- Covers one flank of a gantry's end seat and the drive behind it. Each gantry has two seats, with two flanks each.
- Datum: underside of the seat's foot plate, at the beam's middle; rear is positive.
- Foot plate: 15 mm thick, from -148 to 363 mm, with M5 threads in its edge at -110, 215 and 315 mm, 7.5 mm up.
- Upper plate: M5 thread at 0, 187.5 mm up. The beam's underside is at 195 mm.
- A bent cover closes the drive's top at 335 mm, from 167 mm to the rear.
- Leads cross three of the four flanks at 318 mm, 292 mm up, through a rubber grommet for a 74 x 64 mm opening.
- On one flank a chain bracket is clamped on outside, by the two rear foot screws.
- Dust and sparks.
- 600 a year.

This cover bears nothing but the clamping of its screws, so it is flat 2 mm DC01, laser-cut and powder coated. With no bend it has no hand, and one part fits all four flanks. The price is an unused opening in the fourth. A grommet that only lines it leaves 71 x 61 mm open to dust and sparks, and in the other three the leads fill little of it. The grommet's designer is therefore asked for a closed rubber web, 1.5 mm thick, across those 71 x 61 mm. It comes whole, is slit at assembly only where leads pass, and stays whole in the fourth, so one grommet also fits all four flanks. The web asks nothing more of the sheet, whose opening stays 74 x 64 mm. The present grommet still only lines the opening, so no cover is fitted until the one with the web is there.

The outline is an L. Its front is 196 mm high and stops 1 mm under the beam. From 167 mm back it rises to 335 mm above the datum, beside the drive and up to the bent cover. The lower edge hangs 2 mm below the foot plate, so the joint is hidden.

Four 5.5 mm holes match the threads in the plates' edges: three along the foot and one at the upper plate. The opening for the leads has 15 mm corners to suit the grommet. Edges are broken by 0.3 mm before coating.

The model, in CadQuery:

```python
"""Seat side. z = 0 is its lower edge, 2 mm below the underside of the foot plate."""

import cadquery as cq

CLEAR = {4: 4.5, 5: 5.5, 6: 6.6, 8: 9, 10: 11, 12: 13.5, 20: 22}
EDGE_BREAK = 0.3  # on the cut edges of covers, trays and plates that are too large to tumble
SKIN = 2  # covers
PLATE = 15  # the seat's foot plate and upper plate
BLOCK_H = 40
FRAME_TOP = 720
PAD_T = 20
PAD_TOP = FRAME_TOP + PAD_T
BEAM_LOW = 975
SEAT_LOW = PAD_TOP + BLOCK_H
SEAT_Y = (-148, 363)
CAP_Y = (-148, 130)
SEAT_SIDE_SCREWS = (-110, 215, 315)
SEAT_CAP_SCREW = 0
SEAT_COVER_LOW, SEAT_COVER_TOP = SEAT_LOW - 2, 1115


def break_edges(part):
    """Both sides of a sheet's outline and openings; holes that a screw, nut or fitting covers stay square."""
    return part.faces("<X or >X").edges().chamfer(EDGE_BREAK)


def shifted_path(path, u, v):
    return [(a + u, b + v) for a, b in path]


SEAT_WINDOW = (74, 64, 15)
SEAT_WINDOW_AT = (318, 1072)

(front, rear), step = SEAT_Y, CAP_Y[1] + 2
corners = [(front, SEAT_COVER_LOW), (rear, SEAT_COVER_LOW), (rear, SEAT_COVER_TOP), (step + 35, SEAT_COVER_TOP), (step + 35, BEAM_LOW - 1), (front, BEAM_LOW - 1)]
part = cq.Workplane("YZ").polyline(shifted_path(corners, 0, -SEAT_COVER_LOW)).close().extrude(SKIN / 2, both=True)

w, h, radius = SEAT_WINDOW
window = (
    cq.Workplane("YZ", origin=(0, SEAT_WINDOW_AT[0], SEAT_WINDOW_AT[1] - SEAT_COVER_LOW))
    .rect(w, h)
    .extrude(SKIN, both=True)
    .edges("|X")
    .fillet(radius)
)
part = break_edges(part.cut(window))

screws = [(y, SEAT_LOW + PLATE / 2) for y in SEAT_SIDE_SCREWS] + [(SEAT_CAP_SCREW, BEAM_LOW - PLATE / 2)]
holes = (
    cq.Workplane("YZ")
    .pushPoints(shifted_path(screws, 0, -SEAT_COVER_LOW))
    .circle(CLEAR[5] / 2)
    .extrude(SKIN, both=True)
)

result = part.cut(holes)
```
